The middle block of a pneumatic gripper holds the air cylinder and the jaws' sliding floor. Datum: centre of its underside; places are x/y in mm, z up.
- Oval piston, 39.8 x 22.8, at 7 bar; bore 40 x 23, top stop at z 16. Its 9.92 rod passes upward through a seal.
- Jaws slide along x at z 23.5; 6 mm pins, with flats 4 apart across y, hang 6.2 below them, at x ±20.8 to ±24. Each pin holds an M2 screw (head 3.8) that points outward at z 19.3, as the inductive switch's target.
- Cover, 83 x 40: M4 at ±32.5/±15.2 and 0/±15.2; dowels 14.5/15.2, -12.5/-15.2.
- Cap, 56 x 40: M3 at ±12.5/±16; dowels 23.5/7, -23.5/-9; air passages ±17.5/-13.6.
- Front M5 ports at x ±17, z 6: left feeds the cap, right the space above the piston.
- Mounting: M5 at ±23.5/±15; M4 across at x ±23.5, z 14.
- 4 mm switches: magnetic at ±5/±17.5; upright inductive at x ±32, sensing at z 19.3, in clamps (M3, y ∓5.7, z 4.5; the tip of a second M3 screw stands in a plain hole above it, z 13.5).
- 800 a year, light.

Sliding floor, cylinder and threads all sit in one block, so I want a strong, light metal that takes a hard skin: 7075-T6, milled from flat bar on six sides and hard anodised. At 800 a year a casting die isn't worth its cost.

The base is 56 long and only the top 7 runs out to 83. That leaves room under each end for an upright switch. The bore starts with a 0.6 lead-in at 20°, so the piston seal isn't cut on entry. The closing feed rises beside the bore and enters through a 1.5 high slit under the roof, above the seal's travel.

Slots 6.5 deep give the hanging pins room. Where they pass over the bore's ends, the roof is only 1.0 thick, but the patch is 5 wide: 0.7 x 5² / (2 x 1²) gives about 9 MPa. The rod gets 5.2 of bearing length beside its 2 mm seal groove.

CAD program (build123d, mm):

```python
"""Body."""

from math import radians, tan
from build123d import *

LENGTH, WIDTH, BASE_LENGTH = 83, 40, 56
BODY_H = 23.5
OVERHANG_H = 7
CORNER_Y, CORNER_ANGLE = 3, 30
CORNER_X = CORNER_Y / tan(radians(CORNER_ANGLE))
STEP_Z = BODY_H - OVERHANG_H
PITCH = {2: 0.4, 3: 0.5, 4: 0.7, 5: 0.8}
POINT_ANGLE, LEAD_IN, THREAD_LEAD = 140, 0.3, 0.1
REAM_STOCK, REAM_OVERRUN = 0.2, 1
TAP_LEAD, TAP_ROOM = 2.5, 1.5  # pitches: every thread's depth is full thread; the tap's lead and room for its chips lie beyond
PISTON_STROKE = 7
ROD_BORE = 10
BORE_L, BORE_W = 40, 23  # 806 mm2, as a round bore of 32
BORE_LEAD, BORE_LEAD_ANGLE = 0.6, 20  # the seal stands 0.2 beyond the bore
BORE_LEAD_H = BORE_LEAD / tan(radians(BORE_LEAD_ANGLE))
RIM_H = 7
TOP_BOSS_H = 1
LOW_BOSS_H = 2.5
PISTON_H = LOW_BOSS_H + RIM_H + TOP_BOSS_H
WELL_H = 1.5
BORE_H = PISTON_H + PISTON_STROKE - WELL_H
SPRING_X, SPRING_SEAT_D = 11.1, 8  # the housing also serves the spring-assisted versions
CLOSING_SEAT_H = 5.5
ROD_GLAND_D, ROD_GLAND_W, ROD_GLAND_Z = 12.6, 2, 2  # above the cylinder's roof
PORT_X = 17
PORT_Z = 6
PORT_THREAD = 5
FEED_X, FEED_Y, FEED_D = 17.5, -13.6, 2
SLIT_D, SLIT_H, SLIT_AT = 12, 1.5, (13.1, -8.7)  # leads the closing air in under the roof
MOUNT_X, MOUNT_Y, MOUNT_CBORE_D, SIDE_MOUNT_Z = 23.5, 15, 7.4, 14
MOUNT_THREAD = 8
MOUNT_HOLE_D = 4.3
SIDE_CBORE_H = 9
DOWEL_SEAT_D, DOWEL_SEAT = 2.99, 4  # the dowels are pressed into the body
BASE_DOWEL_Y, COVER_DOWEL_X = 7, 12.5  # dowels of the cap and of the cover
DOWEL_OFFSET = 2  # one dowel of each pair stands aside, so that cap and cover go on one way only
COVER_SCREW_X = 32.5
COVER_SCREW_Y = 15.2
COVER_SCREW_THREAD = 5.5
CAP_SCREW_X = 12.5
CAP_SCREW_Y = 16
CAP_SCREW_THREAD = 5
GROOVE_X, GROOVE_Y, GROOVE_D, GROOVE_NECK, GROOVE_W, GROOVE_STEP = 5, 17.5, 4.4, 3.4, 5, 0.5
JAW_X = 24  # the jaw's hanging pin, open
END_HOLE_D, END_HOLE_Z = 4.5, 19.3
TARGET_SLOT_X, TARGET_SLOT_L, TARGET_SLOT_W, TARGET_SLOT_H = 22.5, 11, 5, 6.5
SENSOR_X = 32
SENSOR_HOLE_D = 4.6
CLAMP_H = 15
CLAMP_SCREW_Y, CLAMP_SCREW_PITCH = 5.7, 9
CLAMP_THREAD = 5.8
PILOT_D = 3.1
CLAMP_Z = STEP_Z - CLAMP_H
CLAMP_LOW_Z = (CLAMP_H - CLAMP_SCREW_PITCH) / 2
CLAMP_HIGH_Z = CLAMP_LOW_Z + CLAMP_SCREW_PITCH
SIDES = (1, -1)
MOUNTS = [(i * MOUNT_X, j * MOUNT_Y) for i in SIDES for j in SIDES]
CAP_SCREWS = [(i * CAP_SCREW_X, j * CAP_SCREW_Y) for i in SIDES for j in SIDES]
CORNER_SCREWS = [(i * COVER_SCREW_X, j * COVER_SCREW_Y) for i in SIDES for j in SIDES]
MIDDLE_SCREWS = [(0, j * COVER_SCREW_Y) for j in SIDES]
GROOVES = [(i * GROOVE_X, j * GROOVE_Y) for i in SIDES for j in SIDES]
CAP_DOWELS = [(MOUNT_X, BASE_DOWEL_Y), (-MOUNT_X, -BASE_DOWEL_Y - DOWEL_OFFSET)]
COVER_DOWELS = [(COVER_DOWEL_X + DOWEL_OFFSET, COVER_SCREW_Y), (-COVER_DOWEL_X, -COVER_SCREW_Y)]
FEEDS = [(i * FEED_X, FEED_Y) for i in SIDES]
SPRING_SEATS = [(i * SPRING_X, 0) for i in SIDES]
UP = (0, 0, 1)
DOWN = (0, 0, -1)
LEFT = (-1, 0, 0)
RIGHT = (1, 0, 0)
FRONT = (0, -1, 0)
ON_FLOOR = (Align.CENTER, Align.CENTER, Align.MIN)
HANGING = (Align.CENTER, Align.CENTER, Align.MAX)


def at(places, z, out=UP):
    """Places on a level face that looks toward out."""
    return Locations(*[Plane((x, y, z), z_dir=out) for x, y in places])


def on(points, out):
    """Places on an upright face that looks toward out."""
    return Locations(*[Plane(point, z_dir=out) for point in points])


def hole(d, depth, lead=0, point=False):
    """A hole into the face at each place, with a 45 degree lead-in and the drill's point."""
    Cylinder(d / 2, depth, align=HANGING, mode=Mode.SUBTRACT)
    if lead:
        Cone(d / 2, d / 2 + lead, lead, align=HANGING, mode=Mode.SUBTRACT)
    if point:
        with Locations((0, 0, -depth)):
            Cone(0, d / 2, d / 2 / tan(radians(POINT_ANGLE / 2)), align=HANGING, mode=Mode.SUBTRACT)


def tap_depth(m, full):
    """How deep the tap's tip goes, for that depth of full thread."""
    return full + TAP_LEAD * PITCH[m]


def drill_depth(m, full):
    return tap_depth(m, full) + TAP_ROOM * PITCH[m]


def tapped(m, full, drilled=None):
    """A thread into the face at each place, and its tap drill's hole beyond it."""
    hole(m, tap_depth(m, full), THREAD_LEAD)
    hole(m - PITCH[m], drilled or drill_depth(m, full), point=True)


def reamed(d, depth):
    """A blind reamed hole into the face at each place, and its pilot hole beyond it."""
    hole(d, depth, LEAD_IN)
    hole(round(d - REAM_STOCK, 1), depth + REAM_OVERRUN, point=True)


def top_outline():
    """The plan of the cover and of the body's overhang."""
    x, y = LENGTH / 2, WIDTH / 2
    half = [(x, CORNER_Y - y), (x, y - CORNER_Y), (x - CORNER_X, y), (CORNER_X - x, y)]
    return half + [(-u, -v) for u, v in half]


def oval(offset=0):
    """Length and width of the cylinder's outline, moved outward by offset."""
    return BORE_L + 2 * offset, BORE_W + 2 * offset


with BuildPart() as body:
    Box(BASE_LENGTH, WIDTH, STEP_Z, align=ON_FLOOR)
    with BuildSketch(Plane.XY.offset(STEP_Z)):
        Polygon(*top_outline(), align=None)
    extrude(amount=OVERHANG_H)

    # oval cylinder, with a lead-in for the piston's seal
    with BuildSketch():
        SlotOverall(*oval())
    extrude(amount=BORE_H, mode=Mode.SUBTRACT)
    for z, offset in ((0, BORE_LEAD), (BORE_LEAD_H, 0)):
        with BuildSketch(Plane.XY.offset(z)):
            SlotOverall(*oval(offset))
    loft(ruled=True, mode=Mode.SUBTRACT)
    with at(SPRING_SEATS, BORE_H, DOWN):
        hole(SPRING_SEAT_D, CLOSING_SEAT_H, LEAD_IN)

    # rod bore and the gland of its seal
    with at([(0, 0)], BODY_H):
        hole(ROD_BORE, BODY_H - BORE_H, LEAD_IN)
    with at([(0, 0)], BORE_H + ROD_GLAND_Z, DOWN):
        hole(ROD_GLAND_D, ROD_GLAND_W)

    # air ports and feeds
    with on([(i * PORT_X, -WIDTH / 2, PORT_Z) for i in SIDES], FRONT):
        tapped(5, PORT_THREAD)
    for feed, depth in zip(FEEDS, (BORE_H, PORT_Z)):
        with at([feed], 0, DOWN):
            hole(FEED_D, depth, point=True)
    with at([SLIT_AT], BORE_H):
        hole(SLIT_D, SLIT_H)

    # mounting holes, upright and across
    with at(MOUNTS, 0, DOWN):
        tapped(5, MOUNT_THREAD, BODY_H)
    with on([(i * MOUNT_X, -WIDTH / 2, SIDE_MOUNT_Z) for i in SIDES], FRONT):
        CounterBoreHole(MOUNT_HOLE_D / 2, MOUNT_CBORE_D / 2, SIDE_CBORE_H, WIDTH)

    # threads and dowel holes for cap and cover
    with at(CAP_SCREWS, 0, DOWN):
        tapped(3, CAP_SCREW_THREAD)
    with at(CAP_DOWELS, 0, DOWN):
        reamed(DOWEL_SEAT_D, DOWEL_SEAT)
    with at(CORNER_SCREWS, BODY_H):
        tapped(4, OVERHANG_H)
    with at(MIDDLE_SCREWS, BODY_H):
        tapped(4, COVER_SCREW_THREAD)
    with at(COVER_DOWELS, BODY_H):
        reamed(DOWEL_SEAT_D, DOWEL_SEAT)

    # switch grooves
    with BuildSketch():
        with Locations(*GROOVES):
            Circle(GROOVE_D / 2)
        with GridLocations(2 * GROOVE_X, WIDTH, 2, 2):
            Rectangle(GROOVE_NECK, WIDTH - 2 * GROOVE_Y)
            Rectangle(GROOVE_W, 2 * GROOVE_STEP)
    extrude(amount=BODY_H, mode=Mode.SUBTRACT)

    # room for the targets, the holes that reach them, and the clamps' threads and pilot holes
    with BuildSketch(Plane.XY.offset(BODY_H)):
        with GridLocations(2 * TARGET_SLOT_X, 0, 2, 1):
            SlotOverall(TARGET_SLOT_L, TARGET_SLOT_W)
    extrude(amount=-TARGET_SLOT_H, mode=Mode.SUBTRACT)
    for i, out in zip(SIDES, (RIGHT, LEFT)):
        with on([(i * LENGTH / 2, 0, END_HOLE_Z)], out):
            hole(END_HOLE_D, LENGTH / 2 - JAW_X)
        with at([(i * SENSOR_X, 0)], STEP_Z, DOWN):
            hole(SENSOR_HOLE_D, END_HOLE_Z - STEP_Z, LEAD_IN, point=True)
        with on([(i * BASE_LENGTH / 2, -i * CLAMP_SCREW_Y, CLAMP_Z + CLAMP_LOW_Z)], out):
            tapped(3, CLAMP_THREAD)
        with on([(i * BASE_LENGTH / 2, -i * CLAMP_SCREW_Y, CLAMP_Z + CLAMP_HIGH_Z)], out):
            hole(PILOT_D, BASE_LENGTH / 2 - MOUNT_X, THREAD_LEAD)

result = body.part
```
